Between the shoulder and elbow fittings of a rover's arm runs a hollow link. Cables pass inside it, in a bundle 23 mm thick.

Datum: the shoulder fitting's end face, x along the arm.
- The fittings' end faces stand 130 mm apart and are 63.5 to 64 mm across.
- From each face a spigot 60.6 mm across enters the link for 25 mm. It has four M4 threads at 90°, 12.5 mm from the face.
- Bending: 41 N·m with a full load, 80 N·m at the motor's current limit.
- The joints must not rock, since any play grows towards the hand.
- Sun, sand and light rain. One a year.

A round tube suits bending from any side and leaves room for the cables. I take drawn 6061-T6 tube, 63.5 × 1.6 mm, which comes nearly flush with the fittings.

Drawn tube isn't true enough inside for a fit without rocking. So both ends are bored to 60.7 mm for 26 mm, which leaves 0.1 mm on the spigots' diameter and a wall of 1.4 mm. A small chamfer leads the spigots in, and the ends are faced to a length of 130 mm.

At the bored ends 80 N·m gives 19 MPa. The screw holes raise that locally to about three times as much, still far below yield. Four 4.5 mm holes at each end meet the M4 threads; they are drilled in a jig, so that both rings line up. Black anodising protects the surface.

The model, in CadQuery:

```python
"""Upper arm tube."""

import cadquery as cq

LINK_D = 63.5
LINK_WALL = 1.6
UPPER_ARM = 305
YOKE_END = 40
FORK_END = -135
SPIGOT_L = 25
CLEAR = {2: 2.4, 3: 3.4, 4: 4.5, 5: 5.5, 6: 6.6}

TUBE_SCREW, SOCKET_R = SPIGOT_L / 2, 30.35  # the arm's tubes are skimmed to this radius at both ends


def tube_section(length):
    end = [(SPIGOT_L + 2, LINK_D / 2 - LINK_WALL), (SPIGOT_L + 1, SOCKET_R), (0.4, SOCKET_R), (0, SOCKET_R + 0.4), (0, LINK_D / 2)]
    return [*end, *[(length - x, r) for x, r in end[::-1]]]


def tube_holes(length, plane):
    """Screw holes straight across the tube, near both ends."""
    return (
        cq.Workplane(plane)
        .pushPoints([(TUBE_SCREW, 0), (length - TUBE_SCREW, 0)])
        .circle(CLEAR[4] / 2)
        .extrude(LINK_D, both=True)
    )


UPPER_TUBE_L = UPPER_ARM + FORK_END - YOKE_END

result = (
    cq.Workplane("XY")
    .polyline(tube_section(UPPER_TUBE_L))
    .close()
    .revolve(360, (0, 0, 0), (1, 0, 0))
    .cut(tube_holes(UPPER_TUBE_L, "XY"))
    .cut(tube_holes(UPPER_TUBE_L, "XZ"))
)
```
